Users of a toy quadcopter handle its battery case loose, so the case is closed for good in the factory. This part shuts the top of its ABS tray. Datum: the tray's rim, at the middle of the nose edge, y toward the tail.

- Rim outline 18.0 × 47.2 mm, corner radii 0.6 mm at the nose and 3.0 mm at the tail, side walls 1.05 mm thick, 1.2 mm at the tail.
- Near the tail the tray has an empty pocket, 15.6 mm wide, from y = 41.5 to 46.0 mm. Nearly everything ahead of it is reserved for the cell, with its room to swell, and a circuit board, whose top is 0.15 mm below the rim and must be kept from lifting out.
- A partition between board and cell, from y = 8.7 to 9.75 mm, reaches the rim. Its two slots for the cell's tabs, centred 1.9 mm to either side of the middle, are 2.1 mm wide at the rim, and their top 3 mm is free.
- The case slides lengthwise under a roof 1.2 mm above the rim, between walls 0.2 mm from the tray's sides (0.1 mm near the nose), and must not catch on its edges.
- The part must find its place without a fixture.
- 200,000 a year.

Height decides the thickness. Under a roof 1.2 mm above the rim, a 1.05 mm plate leaves 0.15 mm to slide. It is flat and follows the tray's outline 0.25 mm inside it, so it closes over the board with 0.15 mm to spare.

ABS on an ABS tray allows solvent cement, which bonds along the narrow rim without adding height. Screws or clips would need room that the cell takes.

The largest free space for a locating feature is the tail pocket. A ring-shaped spigot, 1.0 mm deep with walls of about 1.05 mm, drops into it with 0.12 mm of play at the sides and tail. It sets the lid's tail while the cement dries. The ring is hollow, which spares the plate a solid block, but its walls are as thick as the plate, so faint sink lines can show on top. They do no harm under the roof; walls of 0.6 mm would avoid them.

The ring alone would not set the nose. It has about 0.34 mm of play lengthwise on a width of 15.4 mm, so the lid's nose, 44 mm ahead, could swing about 1 mm to either side, where the frame leaves 0.1 mm. A lid cemented on askew jams the case in the frame. So a peg under the plate stands in one of the partition's slots, 1.8 mm wide, 1.0 mm deep and from y = 9.0 to 9.6 mm, and the outline is drawn in by 0.25 mm all round. The nose strays by 0.23 mm at most and stays within the tray's sides. The ring lets the lid shift 0.23 mm toward the nose or 0.11 mm toward the tail, which keeps the peg between y = 8.77 and 9.71 mm, within the partition's thickness and off the board and the cell. The smaller outline leaves the cement 0.8 mm of the side walls' width, or 0.57 mm on one side where the nose has strayed.

The top edges have a 0.25 mm chamfer so that they pass under the roof without catching. The mould parts at the cemented face.

The part in CadQuery (millimetres):

```python
"""Battery lid. z = 0 is the face that is cemented on the tray's rim; y = 0 lies 18.6 mm behind the tray's nose edge."""

import cadquery as cq

PLAY = 0.12
SEAM_PLAN = [(0, -28.0), (3.0, -27.8), (5.6, -27.0), (7.2, -24.8), (8.1, -21.3), (9.0, -17.8), (9.85, -14.6), (11.3, -11.4), (13.3, -8.0), (14.3, -4.2), (14.4, -0.3),
             (13.9, 3.9), (12.3, 8.4), (10.0, 13.0), (8.7, 17.2), (8.0, 21.6), (7.5, 25.3), (6.0, 27.8), (3.1, 28.5), (0, 28.6)]
BAY_FRONT = -18.6
CELL_SIZE, CELL_FRONT, CELL_END_PLAY = (15.0, 30.0, 9.0), -8.5, 0.35
CASE_WALL, CASE_HALF, CASE_FRONT, CASE_BACK = 1.05, 9.0, BAY_FRONT, SEAM_PLAN[-1][1]
BULKHEAD_BACK = CELL_FRONT + CELL_SIZE[1] + CELL_END_PLAY + CASE_WALL + 0.1
CASE_TAIL_R = 3.0
CASE_NOSE_R = 0.6
TAIL_WALL = 1.2
LID_INSET = 0.25  # keeps the lid within the tray's sides, wherever its play leaves it
PARTITION_BACK = CELL_FRONT - CELL_END_PLAY
CELL_TAB_X = 1.9
PEG_SIZE, PEG_BACK = (1.8, 0.6), PARTITION_BACK - 0.15  # the peg never reaches past the partition to the cell


def case_plate(height, inset=0.0):
    return (
        cq.Workplane("XY", origin=(0, (CASE_FRONT + CASE_BACK) / 2, 0))
        .rect(2 * (CASE_HALF - inset), CASE_BACK - CASE_FRONT - 2 * inset)
        .extrude(height)
        .edges("|Z and >Y").fillet(CASE_TAIL_R - inset)
        .edges("|Z and <Y").fillet(max(CASE_NOSE_R - inset, 0.45))
    )


lid = case_plate(CASE_WALL, LID_INSET).faces(">Z").edges().chamfer(0.25)

# spigot that locates it in the tail pocket
tail = (
    cq.Workplane("XY", origin=(0, BULKHEAD_BACK + PLAY, -1.0))
    .box(2 * CASE_HALF, CASE_BACK - BULKHEAD_BACK, 1.0, centered=(True, False, False))
)
hollow = (
    cq.Workplane("XY", origin=(0, (BULKHEAD_BACK + CASE_BACK - TAIL_WALL) / 2, 0))
    .rect(2 * (CASE_HALF - TAIL_WALL - CASE_WALL - PLAY), CASE_BACK - BULKHEAD_BACK - TAIL_WALL - 2 * (CASE_WALL + PLAY))
    .extrude(-1.0)
    .edges("|Z").fillet(1.0)
)
spigot = case_plate(-1.0, TAIL_WALL + PLAY).intersect(tail).cut(hollow)

# peg that locates the nose, in a slot of the tray's partition
peg = (
    cq.Workplane("XY", origin=(CELL_TAB_X, PEG_BACK - PEG_SIZE[1] / 2, 0))
    .rect(*PEG_SIZE)
    .extrude(-1.0)
)

result = lid.union(spigot).union(peg)
```
